- Carries two folding propeller blades on a drone's motor.
- Datum: rotor axis on the motor's top face.
- Motor face: centring spigot 9.9 mm across and 4 mm high; four M4 threads at (±17, ±6.5).
- Blades pivot on M5 bolts at x ±36. Each blade's eye has 14 mm radius, and its neck is 28 mm wide.
- Eye, washers and spring stack 9.7 mm high, round a steel bush of that length. A plate above holds the bolts' upper ends.
- Each blade swings 100 degrees either way and must stop there.
- A moulding scar on the eye faces the rotor axis and must pass freely.
- Loads: about 2.4 kN outward pull per blade, shared with the plate above; 5.5 N m of torque.
- Outdoors, wet. 900 a year.

The pull of the blades sets the material: 7075-T6, milled in one set-up so that pivots, spigot bore and screw holes stay true to each other.

The base is 7 mm thick, which gives each M5 bolt 7 mm of thread. It narrows from 17 mm radius at the waist to 12 mm at the pivots.

Two posts rise 9.7 mm, exactly the bushes' length. The plate above then rests on posts and bushes alike, and the bolts can be fully tightened without pinching the blades. The four M4 screws pass down through the posts into the motor.

The posts are also the stops. Their outer faces slope 10 degrees, so a blade's neck lies flat against them after 100 degrees of swing. A flat nose between the slopes stands 0.8 mm clear of the eye and lets the moulding scar pass.

CAD program (CadQuery, mm):

```python
"""Hub."""

import math
import cadquery as cq

CLEAR = {3: 3.4, 4: 4.5, 5: 5.5, 6: 6.6}  # clearance holes
PILOT_D = 10
PIVOT_X = 36
BLADE_SWING = 100
HUB_T = 7
HUB_WAIST = 17
HUB_END_R = 12
HUB_POST_FROM, HUB_POST_Y, HUB_SCREW = 12, 12, (17, 6.5)
HUB_POST_CLEAR = 0.8  # from a post's flat nose to the blade's eye, which carries the scar of its gate there
EYE_R = 14
EYE_T = 6.5
WASHER_T = 1
WAVE_GAP = 0.8
SHIM_T = 0.2  # DIN 988, on each side of the wave washer
WAVE_STACK = WAVE_GAP + 2 * SHIM_T  # it lies under the blade, whose lift bears on the plate above
HUB_GAP = WAVE_STACK + EYE_T + 2 * WASHER_T


def sin(degrees):
    return math.sin(math.radians(degrees))


def cos(degrees):
    return math.cos(math.radians(degrees))


def tan(degrees):
    return math.tan(math.radians(degrees))


def polar(r, degrees, side=0):
    return (r * cos(degrees) - side * sin(degrees), r * sin(degrees) + side * cos(degrees))


def quarters(x, y):
    return [(x, y), (-x, y), (-x, -y), (x, -y)]


HUB_SCREWS, PIVOTS = quarters(*HUB_SCREW), [(PIVOT_X, 0), (-PIVOT_X, 0)]


def link_outline():
    """Round at each pivot and at the waist, joined by tangents."""
    lean = math.degrees(math.asin((HUB_WAIST - HUB_END_R) / PIVOT_X))
    waist, eye = polar(HUB_WAIST, 90 - lean), polar(HUB_END_R, 90 - lean)
    end_x = PIVOT_X + eye[0]
    return (
        cq.Workplane("XY")
        .moveTo(*waist)
        .lineTo(end_x, eye[1])
        .threePointArc((PIVOT_X + HUB_END_R, 0), (end_x, -eye[1]))
        .lineTo(waist[0], -waist[1])
        .threePointArc((0, -HUB_WAIST), (-waist[0], -waist[1]))
        .lineTo(-end_x, -eye[1])
        .threePointArc((-PIVOT_X - HUB_END_R, 0), (-end_x, eye[1]))
        .lineTo(-waist[0], waist[1])
        .threePointArc((0, HUB_WAIST), waist)
        .close()
    )


apex = PIVOT_X - EYE_R / cos(BLADE_SWING - 90)
corner = apex - HUB_POST_Y * tan(BLADE_SWING - 90)  # a blade's neck meets these faces at the ends of its swing
nose = PIVOT_X - EYE_R - HUB_POST_CLEAR
nose_y = (apex - nose) / tan(BLADE_SWING - 90)
post = (
    cq.Workplane("XY", origin=(0, 0, HUB_T))
    .polyline([(HUB_POST_FROM, -HUB_POST_Y), (corner, -HUB_POST_Y), (nose, -nose_y), (nose, nose_y), (corner, HUB_POST_Y), (HUB_POST_FROM, HUB_POST_Y)])
    .close()
    .extrude(HUB_GAP)
    .edges("|Z")
    .edges("<Y or >Y")
    .fillet(2)
)
hub = link_outline().extrude(HUB_T).union(post).union(post.rotate((0, 0, 0), (0, 0, 1), 180))
for d, spots in ((PILOT_D, [(0, 0)]), (CLEAR[4], HUB_SCREWS), (5, PIVOTS)):
    hub = hub.cut(cq.Workplane("XY").pushPoints(spots).circle(d / 2).extrude(HUB_T + HUB_GAP))

result = hub
```
